- Job: the upright wall of a honey centrifuge. It catches the honey and ties floor, top ring and legs together.
- Datum: drum axis and the wall's lower edge. Angles run counter-clockwise from the front, seen from above.
- Top edge: 780 mm up, level with the lids' seat.
- Floor: a skirt of 1,050 mm outside diameter, welded in; honey stands from 43 mm up.
- Two outlet tubes of 54 mm outside diameter: 72 mm up at 0°, and 120 mm up at −33°.
- M8 leg screws at 60°, 180° and 300°, each 20 mm and 767.5 mm up.
- Outside: a band of 1,052.2 mm bore round the lowest 43 mm, a ring tube round the top 25 mm, and legs whose inner faces stand 531.1 mm from the axis.
- Load: up to 250 N of side load at the top, turning with the rotor at 187 rpm.
- Honey and warm rinsing water; low mass wanted.
- 300 a year.

The wall is large, touches food and should be light, so I take 0.8 mm stainless 304 sheet. At 1,050 mm inside it fits the floor's skirt, and its outside still passes into the band with 0.3 mm to spare all round.

Sheet this thin goes oval easily. Two beads, 20 mm wide and 4 mm high, stiffen it at 227 and 527 mm up, clear of the outlets and the top ring. They bulge outward and reach 529.8 mm from the axis, which leaves 1.3 mm to the legs. Their shallow round shape can be rolled in and rinses clean.

The blank is laser-cut flat with all its holes, rolled, closed with one upright weld and then beaded. The outlet holes are 54.1 mm, a close fit for welding. The lower one starts 45 mm up, just above the floor's edge, so little honey stays behind. The leg holes are 9 mm for M8.

CAD program (CadQuery, mm):

```python
"""Drum wall. Its lower edge lies at z = 0 and its front faces -Y.

The heights among the constants count from the ground, DRUM_Z below that edge;
LEG_ANGLES count from +X, which lies 90 degrees on from the front.
"""

import math

import cadquery as cq

CLEAR = {3: 3.4, 4: 4.5, 6: 6.6, 8: 9, 10: 11}  # clearance holes
DRUM_R, DRUM_H, DRUM_Z, WALL_T = 525, 780, 265, 0.8
OUT_R, TOP_Z = DRUM_R + WALL_T, DRUM_Z + DRUM_H
BEAD_ZS, BEAD_W, BEAD_H = (492, 792), 20, 4
RIM_H = 25
RIM_Z = TOP_Z - RIM_H / 2
LEG_ANGLES = (-30, 90, 210)
LEG_BOLT_Z = 285
GATES = ((0, 337), (-33, 385))  # turn from the front, height
SPOUT_D = 54
SPOUT_HOLE = SPOUT_D + 0.1


def radial(angle, r, z):
    """A plane whose normal points outward from the drum's axis."""
    c, s = math.cos(math.radians(angle)), math.sin(math.radians(angle))
    return cq.Plane(origin=(r * c, r * s, z), xDir=(0, 0, -1), normal=(c, s, 0))


beads = [z - DRUM_Z for z in BEAD_ZS]

# up the inner face, then down the outer one
profile = cq.Workplane("XZ").moveTo(DRUM_R, 0)
for z in beads:
    profile = profile.lineTo(DRUM_R, z - BEAD_W / 2).threePointArc(
        (DRUM_R + BEAD_H, z), (DRUM_R, z + BEAD_W / 2)
    )
profile = profile.lineTo(DRUM_R, DRUM_H).lineTo(OUT_R, DRUM_H)
for z in reversed(beads):
    profile = profile.lineTo(OUT_R, z + BEAD_W / 2).threePointArc(
        (OUT_R + BEAD_H, z), (OUT_R, z - BEAD_W / 2)
    )
wall = profile.lineTo(OUT_R, 0).close().revolve(360, (0, 0, 0), (0, 1, 0))

for a, z in GATES:
    wall = wall.cut(
        cq.Workplane(radial(a - 90, DRUM_R, z - DRUM_Z))
        .circle(SPOUT_HOLE / 2)
        .extrude(5, both=True)
    )
for a in LEG_ANGLES:
    for z in (LEG_BOLT_Z, RIM_Z):
        wall = wall.cut(
            cq.Workplane(radial(a, DRUM_R, z - DRUM_Z))
            .circle(CLEAR[8] / 2)
            .extrude(5, both=True)
        )

result = wall
```
